Join a barometer's needle to its spindle so that it can be pushed on last, at the day's pressure, and can't slip afterwards. Heights are from the front face of the movement's upper bridge. The steel spindle is 0.6 mm thick up to 1.2 mm, then tapers to 0.5 mm at its end, at 4.2 mm. The needle is 0.3 mm aluminium with a 2.15 mm hole, its underside at 7.6 mm. Between them lies the dial, from 3.2 to 4.0 mm, with a 4.5 mm hole. The marker pointer turns 10.1 mm above the bridge. The joint carries only the light needle, but the boat shakes. Yearly need: 3,000.

The needle sits 3.4 mm above the spindle's end, so the collet is a long pipe under a small head. It is turned from C260 brass, because a 2 mm tenon on the head is spread to 2.8 mm over the needle and must not split.

The pipe, 1.4 mm thick, passes the dial with room all round and ends 0.7 mm above the bridge. A plain press fit on so thin a spindle would hang on hundredths. Instead the bore is reamed to 0.55 mm for 3.5 mm and the pipe is slit over that length, 0.4 mm wide. The pipe springs open by 0.025 mm a side where the spindle reaches 0.6 mm, 0.5 mm inside the mouth, and the tip bottoms on the step to the 0.4 mm pilot hole, which sets the needle's height.

Stress at the slit's root is about 3 × 110,000 × 0.025 × 0.29 / 3.0² = 266 MPa, which hard-drawn brass bears. The 3.5 mm head gives the needle a flat seat.

The model, in FreeCAD:

```python
"""Needle collet. Z = 0 is the needle's underside, 7.6 mm above the bridge's front face; the pipe points down to the bridge."""

import FreeCAD as App
import Part
from FreeCAD import Vector

TENON_D = 2
SPREAD_D, SPREAD_H = 2.8, 0.4  # a tenon's end as riveted
HAND_T = 0.3
COLLET_D, COLLET_L, COLLET_BORE, COLLET_PILOT = 3.5, 6.9, 0.55, 0.4
PIPE_D, PIPE_L, PIPE_SLIT, SLIT_L = 1.4, 5.9, 0.4, 3.5  # the slit pipe springs onto the spindle until its tip bottoms

tip = Vector(0, 0, -COLLET_L)

pipe = Part.makeCylinder(PIPE_D / 2, PIPE_L, tip)
flange = Part.makeCylinder(COLLET_D / 2, COLLET_L - PIPE_L, Vector(0, 0, PIPE_L - COLLET_L))
tenon = Part.makeCylinder(TENON_D / 2, HAND_T)
spread = Part.makeCylinder(SPREAD_D / 2, SPREAD_H, Vector(0, 0, HAND_T))
collet = pipe.multiFuse([flange, tenon, spread])

pilot = Part.makeCylinder(COLLET_PILOT / 2, SLIT_L + COLLET_BORE, tip)
bore = Part.makeCylinder(COLLET_BORE / 2, SLIT_L, tip)
slit = Part.makeBox(COLLET_D, PIPE_SLIT, SLIT_L, Vector(-COLLET_D / 2, -PIPE_SLIT / 2, -COLLET_L))
collet = collet.cut(pilot).cut(bore).cut(slit).removeSplitter()

result = collet
Part.show(result)
```
